Inside a switchgear cell, a 29 kg switch and a beam with cable insulators hang on two uprights, one on each side. Heights are from the floor, widths from the switch's middle line.
- Two cross rails, 25 mm high and centred at 690 and 1285 mm, carry the uprights on their front faces, for good.
- The switch and the beam bolt on in a plane 80 mm in front of those faces.
- M10 bolts sit 250 mm to each side: the beam's at 702 mm, the switch's at 1218 and 1480 mm. Their heads go behind the mounting face, where a fitter must reach them.
- A short circuit pushes the beam sideways, with about 190 N at each upright.
- Fault current to earth passes from the switch's frame through the bolted faces.
- The same part should fit left and right; 600 are needed a year.

A channel 80 mm deep bridges the distance from the cross rails to the mounting plane by itself: its rear flange is welded to the rails and its front flange takes the bolts. Its open side lets the fitter reach the bolt heads.

The flanges are 32 mm wide and the walls 3 mm thick. The holes lie 20 mm from the web's outer face, so an M10 head stays nearly 8 mm clear of the web. Three 11 mm holes go through both flanges. Either flange can then face forward, and one part fits both sides.

The sideways push is small: 190 N × 80 mm is 15 N·m, and it enters the lower rail only 12 mm below the bolt.

Each upright is sawn 1000 mm long from S235 section, drilled, and powder coated with the frame. The seats of the switch are masked, because paint there would stand in the way of the earthing current.

The part in CadQuery (millimetres):

```python
"""Upright. A channel, drilled through both flanges so that it serves on either side.

z = 0 is its lower end, 500 above the floor. y = 0 is the web's outer face, 230 from the switch's middle line;
the flanges point away from the switch. x runs through the depth, from the middle of the web.
"""

import cadquery as cq

CLEAR = {4: 4.5, 5: 5.5, 6: 6.6, 8: 9, 10: 11, 12: 13.5}
UPRIGHT, UPRIGHT_T, UPRIGHT_Z = (32, 80), 3, (500, 1500)
MOUNT_X, MOUNT_EDGE_X, MOUNT_Z = 250, 262, (1218, 1480)
FOOT_Z = 702

flange, deep = UPRIGHT
length = UPRIGHT_Z[1] - UPRIGHT_Z[0]

channel = (
    cq.Workplane("XY")
    .moveTo(-deep / 2, 0)
    .lineTo(deep / 2, 0)
    .lineTo(deep / 2, flange)
    .lineTo(deep / 2 - UPRIGHT_T, flange)
    .lineTo(deep / 2 - UPRIGHT_T, UPRIGHT_T)
    .lineTo(UPRIGHT_T - deep / 2, UPRIGHT_T)
    .lineTo(UPRIGHT_T - deep / 2, flange)
    .lineTo(-deep / 2, flange)
    .close()
    .extrude(length)
)

holes = (
    cq.Workplane("YZ")
    .pushPoints([(flange - MOUNT_EDGE_X + MOUNT_X, z - UPRIGHT_Z[0]) for z in (FOOT_Z, *MOUNT_Z)])
    .circle(CLEAR[10] / 2)
    .extrude(deep, both=True)
)

result = channel.cut(holes)
```
